The wearer's left calf needs protection from a thin metal frame. Two struts, about 37 mm wide, run up the sides from 13 mm above the ankle axis to a band behind the calf, which spans 314 to 357 mm. Each strut has a rib that leaves a hollow 5 mm deep toward the leg, with hinge parts and, on the inner side, nuts inside it. At the middle of the band, 340 mm up, the flange of an M6 nut lies on the metal's inner face, 16 mm across and 1 mm thick.

There is room for 3 mm between frame and leg. From about 168 mm upward a shin guard covers the struts' front edges, so nothing may stick out there. The ankle bones lie on the axis and must stay free. Sweat and rubbing in every stride. Ten a year.

What hurts is the metal's edges, not its faces, so the liner is larger than the frame. It stands out 4.5 mm at the top, below the band and at the struts' open front edges, and 7 mm behind the struts. Under the shin guard its front edge follows the strut's own curve, up to 343 mm, where the struts' edges come out from under the guard. A trim that was flush only up to 290 mm would let the foam stick out again, by the full 4.5 mm at 330 mm, where the guard still covers it.

It is 3 mm foam, cut flat and laid warm over the calf. The shape curves one way only at each place, so a flat sheet can follow it without a mould. At the middle of the band, though, a plain sheet would overlap the nut's flange by 1 mm. So the foam has a pocket in its outer face there, 1 mm deep and 17 mm across, cut while the sheet is flat. It leaves 2 mm of foam over the nut.

At the struts it runs straight across the rib's hollow instead of dipping into it. The hinge parts and nuts keep their space, and the leg feels a smooth face. At the lower end a 15 mm radius round the ankle axis is cut away, which keeps the foam off the bone.

The part in build123d (millimetres):

```python
"""Left frame liner."""

import functools
import math
from build123d import *

OUTER, INNER = -1, 1  # sides of the left leg
CALF = ((0, 120, 41.1, {OUTER: 0, INNER: 0}), (360, 86, 59, {OUTER: 5, INNER: -6}))  # z, back (the band's slope carried on down), half width, middle of each strut
SIDE_HALF, BACK_HALF = 20, 7  # the calf is flat under the struts and at the middle of its back
BAND_LOW, BAND_TOP, BAND_END, BAND_SIDE = 314, 357, 110, 40
STRUT_FOOT, STRUT_HALF, CORNER_R, BAND_CORNER_R = 13, 18.5, 7, 14
STRUT_FRONT = {OUTER: [(-STRUT_HALF, STRUT_FOOT), (-16.5, 170), (-14, 290), (-9, 330), (2, 352), (16, BAND_TOP)],
               INNER: [(-STRUT_HALF, STRUT_FOOT), (-21.5, 170), (-24, 290), (-22, 330), (-12, 351), (7, BAND_TOP)]}
STRUT_REAR = {OUTER: [(STRUT_HALF, STRUT_FOOT), (21, 150), (24, BAND_LOW)], INNER: [(STRUT_HALF, STRUT_FOOT), (16, 150), (13.5, BAND_LOW)]}
SHELL_LOW, SHELL_FRONT, SHELL_TOP = 168, -70, 339
SHELL_COVERS = 343  # up to here the shin guard covers the struts' front edges
FOAM, FOAM_SHOWS, FOAM_BEHIND, BONE_R = 3, 4.5, 7, 15  # the foam keeps clear of the ankle bones
MOUNT_Z, NUT_FLANGE_T, NUT_POCKET_D = 340, 1, 17  # the M6 nut's flange, 16 across, lies on the band's inner face


def polar(r, angle):
    return (r * math.cos(math.radians(angle)), r * math.sin(math.radians(angle)))


def on_oval(a, b, bearing, out=0.0):
    """The point of an ellipse that faces along bearing, moved out."""
    c, s = polar(1, bearing)
    reach = math.hypot(a * c, b * s)
    return (a * a / reach + out) * c, (b * b / reach + out) * s


def ruled(ends, axis, at):
    """The point of the line through two ends that lies so far along an axis."""
    return ends[0] + (ends[1] - ends[0]) * ((at - ends[0].dot(axis.direction)) / (ends[1] - ends[0]).dot(axis.direction))


def side_of(bearing):
    return INNER if math.sin(math.radians(bearing)) > 0 else OUTER


def turn_of(bearing):
    return abs((bearing + 180) % 360 - 180)


def calf_skin(bearing, z, out=0.0):
    """The calf: a quarter of an ellipse between the flat at its back and that at each side; on the flats a degree of bearing is a millimetre."""
    side, turn = side_of(bearing), turn_of(bearing)
    facing = 90 * min(max(turn - BACK_HALF, 0) / (90 - SIDE_HALF - BACK_HALF), 1)
    ends = []
    for height, back, half, middles in CALF:
        x, y = on_oval(back - middles[side] - SIDE_HALF, half - BACK_HALF, facing, out)
        ends.append(Vector(middles[side] + x + min(90 - turn, SIDE_HALF), side * (y + min(turn, BACK_HALF)), height))
    return ruled(ends, Axis.Z, z)


def arc_of(skin, bearings, at):
    """Part of a skin's section."""
    return Edge.make_spline([skin(bearing, at) for bearing in bearings], parameters=list(range(len(bearings))))


def rolled(section, ends, room):
    """What the room takes out of the ruled faces between a section's edges at two ends."""
    return [face for a, b in zip(*map(section, ends)) for face in (Face.make_surface_from_curves(a, b) & room).faces()]


def both_sides(outline):
    """The room within a side outline that differs between the leg's outer and inner side."""
    with BuildPart() as room:
        for side in (OUTER, INNER):
            extrude(outline(side), amount=90, dir=(0, side, 0))
    return room.part


def post(plane, d, z0, z1):
    """A round boss or hole along a plane's normal."""
    return Solid.make_cylinder(d / 2, z1 - z0, plane.offset(z0))


def seat(skin, bearing, z, out=0.0, rise=0):
    """A plane that lies on a skin and looks outward; its x runs round the leg, turned up by rise."""
    around = skin(bearing + 1, z) - skin(bearing - 1, z)
    normal = around.cross(skin(bearing, z + 1) - skin(bearing, z - 1)).normalized()
    return Plane(skin(bearing, z) + normal * out, x_dir=around.rotate(Axis((0, 0, 0), normal), rise), z_dir=normal)


def strut_outline(side, grow=0.0, behind=0.0):
    """One side of the shank frame: a strut and half of the calf band."""
    front = [(x - grow, z + (grow if z > SHELL_TOP else -grow if z == STRUT_FOOT else 0)) for x, z in STRUT_FRONT[side]]
    rear = [(x + behind, z - (grow if z in (STRUT_FOOT, BAND_LOW) else 0)) for x, z in STRUT_REAR[side]]
    with BuildSketch(Plane.XZ) as outline:
        with BuildLine():
            Spline(front, tangents=((0, 1), (1, 0)))
            Polyline(front[-1], (BAND_END, BAND_TOP + grow), (BAND_END, BAND_LOW - grow), rear[-1])
            ThreePointArc(*rear)
            Line(rear[0], front[0])
        make_face()
        fillet([v for v in outline.vertices() if v.X < BAND_SIDE and abs(v.Y - rear[-1][1]) < 1e-3], BAND_CORNER_R - grow)
        fillet(outline.vertices().group_by(Axis.Y)[0], CORNER_R)
    return outline.sketch


def band_section(z, out=0.0):
    """The flat at the back, and the quarter on each side of it."""
    quarters = [arc_of(functools.partial(calf_skin, out=out), [side * bearing for bearing in range(BACK_HALF, 91 - SIDE_HALF, 3)], z) for side in (OUTER, INNER)]
    return [Edge.make_line(*[quarter @ 0 for quarter in quarters]), *quarters]


def frame_liner_outline(side):
    with BuildSketch(Plane.XZ) as outline:
        add(Plane.XZ.to_local_coords(strut_outline(side, FOAM_SHOWS, FOAM_BEHIND)))
        Polygon((SHELL_FRONT, SHELL_LOW - 1), (0, SHELL_LOW - 1), (0, SHELL_COVERS), (SHELL_FRONT, SHELL_COVERS), align=None, mode=Mode.SUBTRACT)
        add(Plane.XZ.to_local_coords(strut_outline(side)))  # under the shin guard it ends with the strut
        Circle(BONE_R, mode=Mode.SUBTRACT)
    return outline.sketch


@functools.cache
def frame_liner_face():
    flats = lambda z: [Edge.make_line(*[calf_skin(side * (90 + turn), z) for turn in (-SIDE_HALF, 2 * SIDE_HALF)]) for side in (OUTER, INNER)]
    return Shell(rolled(lambda z: band_section(z) + flats(z), (0, 375), both_sides(frame_liner_outline)))


@functools.cache
def make_left_frame_liner():
    with BuildPart() as liner:
        add(Solid.thicken(frame_liner_face(), -FOAM))
        add(post(seat(calf_skin, 0, MOUNT_Z), NUT_POCKET_D, -NUT_FLANGE_T, 1), mode=Mode.SUBTRACT)  # room for the nut's flange
    return liner.part


result = make_left_frame_liner()
```
